Each knee of a load-carrying leg frame hinges on two of these pins. Measured outward from the face beside the wearer's knee, a 4.76 mm aluminium ear with an 8 mm hole comes first; the pin stays fixed in it. The swinging ear's dry bush, 8 mm in bore, runs from 4.9 to 10.4 mm. A thrust washer and a shim follow, and at 12.2 mm an end washer, held by an M5 screw or stud 8 mm long. On the knee's side, from 0.5 to 2.1 mm inside that first face, a guard fixed to the swinging ear turns round the pin's head in a 14.6 mm hole. The pin bears up to 2.4 kN across its axis when the knee meets its stop, and swings through 124° in dust and water. At four per frame, 200 are needed yearly.

The pin has to be hard, smooth and slow to rust, because a dry bush runs on it. Stainless 420 can be hardened, so I turn it, tap it, harden it and grind it.

The seat is 8.03 mm, a press fit in the ear. The journal is 7.96 mm, for 0.04 mm of clearance in the bush. The length under the head is 12.22 mm, so the end washer clamps on the pin and not on the bush.

An M5 thread runs right through. It takes the end screw, and a screw in it can also draw the pin into its seat. The bored section still holds: the tight seat ends at 4.16 mm, 3.45 mm from the bush's middle, so 2,400 × 3.45 / 41.8 mm³ gives 198 MPa.

The head is 14 mm across, which clears the guard by 0.3 mm all round, and only 2 mm high, flat and chamfered, since the wearer's knee is beside it.

The model, in CadQuery:

```python
"""Pivot pin."""

import cadquery as cq

SHEET = 4.76
PRESS, RUN, END_PLAY, LEAD = 0.03, 0.04, 0.1, 0.3
PIN, SCREW = 8, 5
FLANGE = 1
PIN_HEAD = 2
SHIM = 0.5  # chosen from 0.1 to 1.0 to suit the sheets of each knee pivot, for 0.2 of end play
LAP_PIN = 2 * (SHEET + FLANGE + END_PLAY) + SHIM


def make_pivot_pin():
    """For the knees; it is drawn into its seat by a screw in its thread."""
    press, journal, head = (PIN + PRESS) / 2, (PIN - RUN) / 2, PIN / 2 + 3
    return (
        cq.Workplane("XZ")
        .polyline([(0, -PIN_HEAD), (head - 0.5, -PIN_HEAD), (head, 0.5 - PIN_HEAD), (head, 0), (press, 0), (press, SHEET - 2 * LEAD),
                   (journal, SHEET - LEAD), (journal, LAP_PIN - LEAD), (journal - LEAD, LAP_PIN), (0, LAP_PIN)])
        .close()
        .revolve(360, (0, 0, 0), (0, 1, 0))
        .faces(">Z")
        .workplane(origin=(0, 0, LAP_PIN))
        .hole(SCREW)
    )


result = make_pivot_pin()
```
